**Side panel of a wheeled robot**
- Closes one side between the front and rear wheels and carries a meter, a socket and a cable cleat.
- Datum: middle of the robot at floor level; x along it, to the right as seen from outside this panel; y from this side toward the other, so that the panel lies at negative y; z up.
- Frame rail: upright face at y = −400, flat from z = 284 to 317, with M4 threads at x = ±302, z = 298.
- Side body: a face leaning inward by 20 degrees, top at z = 460. M4 threads at x = ±99, ±137 and ±299, about y = −359, z = 433.
- A stiffening angle behind the foot of the slope has M4 threads at the same x.
- Meter on the slope at x = 222: body 111 × 57 mm, front 136 × 68 mm, M3 threads 124 mm apart, reached from behind.
- Socket for a 22 mm hole at (10, 232). Cleat inside at (24, 111), M4 threads 42 mm apart.
- Wheel forks sweep a 142 mm radius about x = ±435, y = −305.
- Load: 100 N pushed in along the lower edge. 24 a year.

One sheet with one bend follows both faces: upright against the rail, then leaning in by 20 degrees with the side body. I cut it by laser from 1.9 mm 5052-H32, brush the edges, fold it at z = 322, just above the rail, and powder coat it. No dedicated tool is needed.

The panel is 640 mm long. Straight ends at x = ±320 would stay only 7 mm outside the forks' sweep, and a finger gap takes 25 mm. Below z = 270 I therefore cut them back to x = ±297, which leaves √(138² + 95²) − 142 = 25.5 mm. Above that they keep their length for the rail's screws, over 60 mm from the forks, whose tops end at z = 244 and turn within 93 mm of their axes. A hand takes 100 mm, so hands must still keep away while the wheels steer.

The lower edge hangs at z = 100, 184 mm below the rail's flat face. A push of 100 N spread along it bends the sheet by 18.4 N m at the rail, where it is still 640 mm long; over 640 × 1.9² / 6 = 385 mm³ that is 48 MPa. At z = 270 it is 17 N m over the 594 mm between the cut-back ends; 594 × 1.9² / 6 = 357 mm³ gives 48 MPa again, well within this alloy.

Two rows of six holes meet the side body and the angle, and two more meet the rail. The meter's opening is 112 × 58 mm, 0.5 mm clear of its body all round, and the socket's hole is 22.4 mm. There is also a 94 × 64 mm window and a short slot.

CAD program (FreeCAD, mm):

```python
"""Near skirt."""

import math
import FreeCAD as App
import Part
from FreeCAD import Vector

PANEL_SHEET, PANEL_BEND = 1.9, 2
EDGE_BREAK = 0.3  # of the cut edges, which are brushed before the sheet is folded
CLEAR = {2: 2.4, 2.5: 2.9, 3: 3.4, 4: 4.5, 5: 5.5, 6: 6.6, 8: 9}
PANEL_HOLE = 22.4
RAIL_OUT = 400
RAIL_Z = 277
BODY_L = 640
NEAR_TOP = 460
SKIRT_HEM, SKIRT_CREASE, SKIRT_LEAN = 100, 322, 20
SKIRT_SCREW_X = (-299, -137, -99, 99, 137, 299)
SKIRT_RAIL_X = (-302, 302)
SKIRT_END, SKIRT_STEP = 297, 270  # below the step the ends stand back from the steered forks, to leave a finger 25 or more
SKIRT_WINDOW, SKIRT_WINDOW_AT = (94, 64), (19, 156)
METER, METER_AT = (136, 68), (222, 66)
SOCKET_AT, CLEAT_AT = (10, 232), (24, 111)
SKIRT_FACE = -RAIL_OUT - PANEL_SHEET
CUT = 4 * PANEL_SHEET  # depth of the window cutters, centred on their plane


def plain(at, along, d):
    """A hole through the sheet, from a point on its surface."""
    return Part.makeCylinder(d / 2, PANEL_SHEET + 2, at - along, along)


def clear(at, along, m):
    """A clearance hole for a screw of size m."""
    return plain(at, along, CLEAR[m])


def rounded(l, w, r, place):
    box = Part.makeBox(l, w, CUT, Vector(-l / 2, -w / 2, -CUT / 2))
    corners = [e for e in box.Edges if e.BoundBox.ZLength > CUT / 2]
    tool = box.makeFillet(r, corners)
    tool.Placement = place
    return tool


def slot(length, w, place):
    x, r, z = (length - w) / 2, w / 2, -CUT / 2
    wire = Part.Wire([
        Part.makeLine(Vector(-x, -r, z), Vector(x, -r, z)),
        Part.Arc(Vector(x, -r, z), Vector(x + r, 0, z), Vector(x, r, z)).toShape(),
        Part.makeLine(Vector(x, r, z), Vector(-x, r, z)),
        Part.Arc(Vector(-x, r, z), Vector(-x - r, 0, z), Vector(-x, -r, z)).toShape(),
    ])
    tool = Part.Face(wire).extrude(Vector(0, 0, CUT))
    tool.Placement = place
    return tool


def face(x, z):
    """The upright part of the skirt: x along the robot, y up, z outward."""
    return App.Placement(Vector(x, -RAIL_OUT, z), App.Rotation(Vector(1, 0, 0), 90))


lean = math.radians(SKIRT_LEAN)
outward = Vector(0, -math.cos(lean), math.sin(lean))
slope_length = (NEAR_TOP - SKIRT_CREASE) / math.cos(lean)


def slope(inward=0):
    """The outer face of a skirt's slope, or a plane so far inside it: x along the robot, y up from the crease, z outward."""
    middle = Vector(0, -RAIL_OUT - PANEL_SHEET / 2, SKIRT_CREASE)
    return App.Placement(middle + outward * (PANEL_SHEET / 2 - inward), App.Rotation(Vector(1, 0, 0), 90 - SKIRT_LEAN))


def on_slope(inward, x, up):
    return slope(inward).multVec(Vector(x, up, 0))


def skirt_section(x):
    """The section of the bent sheet; PANEL_BEND is the inside radius."""
    inner, outer = PANEL_BEND, PANEL_BEND + PANEL_SHEET
    setback = (PANEL_BEND + PANEL_SHEET / 2) * math.tan(lean / 2)
    centre = Vector(x, -RAIL_OUT + PANEL_BEND, SKIRT_CREASE - setback)
    start = Vector(0, -1, 0)
    half = Vector(0, -math.cos(lean / 2), math.sin(lean / 2))
    hem_out, hem_in = Vector(x, SKIRT_FACE, SKIRT_HEM), Vector(x, -RAIL_OUT, SKIRT_HEM)
    top_out, top_in = on_slope(0, x, slope_length - 3), on_slope(PANEL_SHEET, x, slope_length - 3)
    return Part.Face(Part.Wire([
        Part.makeLine(hem_out, centre + start * outer),
        Part.Arc(centre + start * outer, centre + half * outer, centre + outward * outer).toShape(),
        Part.makeLine(centre + outward * outer, top_out),
        Part.makeLine(top_out, top_in),
        Part.makeLine(top_in, centre + outward * inner),
        Part.Arc(centre + outward * inner, centre + half * inner, centre + start * inner).toShape(),
        Part.makeLine(centre + start * inner, hem_in),
        Part.makeLine(hem_in, hem_out),
    ]))


def break_edges(panel, t, size):
    """Breaks the cut edges of a panel t thick on both its faces."""

    def bend_line(e):
        return e.Length > BODY_L - 1 and abs(e.CenterOfMass.z - SKIRT_CREASE) < 2

    return panel.makeChamfer(size, [e for e in panel.Edges if abs(e.Length - t) > 0.01 and not bend_line(e)])


def skirt_holes():
    inward = Vector(0, 1, 0)
    return dict(
        upper=[clear(on_slope(0, x, slope_length - 28), outward * -1, 4) for x in SKIRT_SCREW_X],
        lower=[clear(on_slope(0, x, 20), outward * -1, 4) for x in SKIRT_SCREW_X],
        rail=[clear(Vector(x, SKIRT_FACE, RAIL_Z + 21), inward, 4) for x in SKIRT_RAIL_X],
        cleat=[clear(Vector(CLEAT_AT[0] + x, SKIRT_FACE, CLEAT_AT[1]), inward, 4) for x in (-21, 21)],
        meter=[clear(on_slope(PANEL_SHEET, METER_AT[0] + x, METER_AT[1]), outward, 3) for x in (-62, 62)],
        socket=[plain(Vector(SOCKET_AT[0], SKIRT_FACE, SOCKET_AT[1]), inward, PANEL_HOLE)])


part = skirt_section(-BODY_L / 2).extrude(Vector(BODY_L, 0, 0))

windows = [rounded(BODY_L - 2 * SKIRT_END, 2 * (SKIRT_STEP - SKIRT_HEM), 5, face(end * BODY_L / 2, SKIRT_HEM)) for end in (-1, 1)]
windows.append(rounded(*SKIRT_WINDOW, 3, face(*SKIRT_WINDOW_AT)))
windows.append(slot(24, 8, face(99, 230)))
meter_place = App.Placement(on_slope(0, *METER_AT), slope().Rotation)
windows.append(rounded(METER[0] - 24, METER[1] - 10, 1, meter_place))
part = part.cut(windows).removeSplitter()

part = break_edges(part, PANEL_SHEET, EDGE_BREAK)
part = part.cut(sum(skirt_holes().values(), []))

result = part
Part.show(result)
```
